In a two-handed rivet tool, four links push this piece rearward and it pulls the spindle with it. Datum: its front face on the tool axis; distances run rearward.

1. Spindle: M14x1.5 stud, 19 mm long, with a 17.4 mm shoulder on the datum.
2. Link pins: 5.85 mm, 16.5 mm either side, at 8 mm. The links lie 10.3 mm from the middle plane, front and back.
3. Shut handles: 20 mm tubes that must come to rest on this piece. Their centre lines are 32.3 mm off the axis at the datum and diverge at 3.7°.
4. A return spring, 23 mm outside, presses on the datum face.
5. A stem bottle with an M22x2 neck thread screws on behind, sealed by a 19 x 2.5 mm O-ring. Stems up to 4 mm thick fall through.
6. Loads: 12 kN from the spindle; up to 7.9 kN at each pin side, rearward and inward.
7. 20,000 a year, outdoors.

This is a short beam loaded at its middle and both ends, and it takes the shock when the handles close. A C45 drop forging suits that and the volume. It is forged flat with 5° of draft, then turned from both ends, drilled in a jig and powder coated.

The bar is 20 mm thick, so the links pass 0.3 mm clear, and 20 mm deep. A 26 mm boss surrounds the spindle thread and seats the spring. The middle section bends at 6,000 × 16.5/800 mm³ = 124 MPa.

The ends slope at 3.7° so that the tubes rest along them. This leaves only 6.3 mm from pin centre to end, about one pin diameter. I accept that because the links push inward, away from the thin wall.

A 13 mm spigot carries the bottle thread, with a relief 4 mm wide for the O-ring. The through bore is 12.5 mm, ample for stems.

The model, in CadQuery:

```python
"""Crosshead. Its front face, the datum, is at z = 0, and rearward is -z. Only yoke_z and YOKE_TOP are heights from the handles' pivots."""

import cadquery as cq
from math import asin, cos, degrees, radians, sin, tan

PIVOT_X, YOKE_X = 28.5, 16.5
CRANK, LINK_L = 24, 44.5
SHUT = 3.7
LINK_HOLE = 6
TUBE_D = 20
YOKE_THREAD, YOKE_TAP = (14, 1.5), 23  # M14x1.5
YOKE_AHEAD, YOKE_H, YOKE_BOSS_D = 8, 20, 26
FORGE_DRAFT, FORGE_R, FORGE_STOCK = 5, 1.5, 2.5
BOTTLE_THREAD, SPIGOT_L = (22, 2), 13  # M22x2


def slope(angle):
    return tan(radians(angle))


def link_lean(angle):
    """The links' angle to the axis, with the handles at this angle."""
    return degrees(asin((PIVOT_X - YOKE_X + CRANK * sin(radians(angle))) / LINK_L))


def yoke_z(angle):
    """Height of the crosshead's pins, with the handles at this angle."""
    return -CRANK * cos(radians(angle)) - LINK_L * cos(radians(link_lean(angle)))


YOKE_TOP = yoke_z(SHUT) + YOKE_AHEAD


def relief(thread):
    """Diameter and width of the groove at the end of an outside thread."""
    d, pitch = thread
    return d - 1.45 * pitch, 1.5 if d < 10 else 2 * pitch


def turn(profile):
    """Revolves a half section, given as (radius, z), about the z axis."""
    return cq.Workplane("XZ").polyline(profile).close().revolve(360, (0, 0, 0), (0, 1, 0))


def stud(thread, shoulder, tip):
    """Half section of an outside thread, from the shoulder over its relief to its chamfered tip."""
    (d, pitch), (neck, width), way = thread, relief(thread), 1 if tip > shoulder else -1
    lead = 0.7 * pitch
    return [(neck / 2, shoulder), (neck / 2, shoulder + way * width), (d / 2, shoulder + way * width),
            (d / 2, tip - way * lead), (d / 2 - lead, tip)]


def mirrored(side):
    """A whole outline from its right half."""
    return [*side, *[(-corner[0], *corner[1:]) for corner in reversed(side)]]


def crosshead_bar():
    """The forged bar and boss, with stock on the front and rear faces. Its ends lie along the shut handles."""
    half = [(PIVOT_X - (YOKE_TOP + z) * slope(SHUT) - TUBE_D / 2 / cos(radians(SHUT)), z) for z in (-YOKE_H - FORGE_STOCK, FORGE_STOCK)]
    bar = (
        cq.Workplane("XZ")
        .polyline(mirrored(half)).close()
        .extrude(TUBE_D / 2, taper=FORGE_DRAFT)
        .faces("<Y").edges().fillet(FORGE_R)
    )
    boss = cq.Workplane("XY", origin=(0, 0, -YOKE_H / 2)).cylinder(YOKE_H + 1, YOKE_BOSS_D / 2)
    return bar.union(bar.mirror("XZ")).union(boss)


d, pitch = YOKE_THREAD
faced = cq.Workplane("XY", origin=(0, 0, -YOKE_H / 2)).box(4 * YOKE_X, 4 * YOKE_X, YOKE_H)
spigot = turn([(0, -YOKE_H), *stud(BOTTLE_THREAD, -YOKE_H, -YOKE_H - SPIGOT_L), (0, -YOKE_H - SPIGOT_L)])
bore = cq.Workplane("XY").circle((d - pitch) / 2).extrude(-2 * (YOKE_H + SPIGOT_L))
thread = cq.Workplane("XY").circle(d / 2).extrude(-YOKE_TAP)
pins = (
    cq.Workplane("XZ")
    .pushPoints([(-YOKE_X, -YOKE_AHEAD), (YOKE_X, -YOKE_AHEAD)])
    .circle(LINK_HOLE / 2)
    .extrude(TUBE_D, both=True)
)

result = crosshead_bar().intersect(faced).union(spigot).cut(bore).cut(thread).cut(pins)
```
